Two magnets in a small cutter motor need a path for their flux around the outside. Each is a 130° segment of 63.9 mm outer diameter and 48 mm length, and sends 1.0 mWb through its pole. The plastic housing offers a seat of 75.6 mm bore above a shelf; from that shelf, the magnets lie between 4 and 52 mm, and a cover closes the space at 60 mm. Magnets and housing are bonded to the piece, and damp air is drawn past it. Yearly need: 500.

Each pole's flux splits and returns both ways, so the wall carries the most between the magnets, 0.5 mWb on each side. The seat and the magnets leave a wall of 5.75 mm, from 64 to 75.5 mm diameter, with 0.05 mm all round for adhesive.

Length is what I can choose. If the ring were only as long as the magnets, it would carry 0.5 / (5.75 x 48) = 1.8 T, deep into saturation for mild steel. At 56 mm, reaching 4 mm past the magnets at both ends, it carries 1.55 T, and it still fits under the cover.

S235 mild steel is soft enough magnetically, and with steady flux it needs no laminations. I turn it from thick tube, so both diameters run true to each other and the air gap stays even. Zinc plating keeps off rust, and a 0.5 mm chamfer leads the ring into its seat.

The model, in CadQuery:

```python
"""Flux ring; the housing's shelf, on which it stands, lies at z = 32."""

import cadquery as cq

RING_D = (64, 75.5)
RING_Z = (32, 88)

result = (
    cq.Workplane("XY", origin=(0, 0, RING_Z[0]))
    .circle(RING_D[1] / 2)
    .circle(RING_D[0] / 2)
    .extrude(RING_Z[1] - RING_Z[0])
    .faces("<Z")
    .edges(cq.selectors.RadiusNthSelector(-1))
    .chamfer(0.5)
)
```
